A compressor's cylinder head has an intake and a delivery chamber side by side, open toward a flat valve plate. One seal must close both to the outside and to each other.

- The groove is in the head. Its centre line is a rectangle of 68 x 69 mm with 9 mm corner radii, plus a straight bar across the middle, parallel to the 68 mm sides.
- The groove is 1.6 mm deep and 3 mm wide at its floor. Each wall opens by 3 degrees toward the joint.
- Head and plate meet metal to metal.
- The head is lowered with its groove facing down, and the seal must not drop out.
- Up to 8.6 bar acts between the chambers. The delivery air is hot, and traces of oil or grease may come in.
- Yearly need: 40,000.

Heat together with traces of oil leads to fluororubber (FKM). The seal is compression-moulded in one piece, so the middle bar joins the ring without a glued joint that could leak between the chambers.

The band is 2 mm high in a 1.6 mm groove, so closing the joint squeezes it by 20%. Rubber does not compress in volume and needs room to spread. At 1.8 mm wide the band fills about 73% of the groove, and the head can still close metal to metal.

A band that narrow would fall out of a groove facing down. Ten round nibs, 3.4 mm across, sit along the ring and the bar. They are a little wider than the groove and grip its walls. They occupy only the middle of the height, from 0.6 to 1.4 mm, so the sealing faces stay plain and unbroken.

The part in CadQuery (millimetres):

```python
"""Head seal."""

import cadquery as cq

SEAL_L, SEAL_W, SEAL_R, SEAL_GROOVE = 68, 69, 9, (3, 1.6)


def seal_band(width, height):
    """The band that runs round and between the two chambers of a head."""
    outer = (
        cq.Workplane("XY")
        .rect(SEAL_L + width, SEAL_W + width)
        .extrude(height)
        .edges("|Z")
        .fillet(SEAL_R + width / 2)
    )
    inner = (
        cq.Workplane("XY")
        .rect(SEAL_L - width, SEAL_W - width)
        .extrude(height)
        .edges("|Z")
        .fillet(SEAL_R - width / 2)
    )
    bar = cq.Workplane("XY").rect(SEAL_L, width).extrude(height)
    return outer.cut(inner).union(bar)


nibs = [(x * SEAL_L / 4, y * SEAL_W / 2) for x in (-1, 1) for y in (-1, 0, 1)] + [(x * SEAL_L / 2, y * SEAL_W / 4) for x in (-1, 1) for y in (-1, 1)]

# they hold it in its groove while the head is lowered
posts = (
    cq.Workplane("XY")
    .workplane(offset=0.6)
    .pushPoints(nibs)
    .circle((SEAL_GROOVE[0] + 0.4) / 2)
    .extrude(1.4 - 0.6)
)

seal = seal_band(1.8, 2).union(posts)

result = seal
```
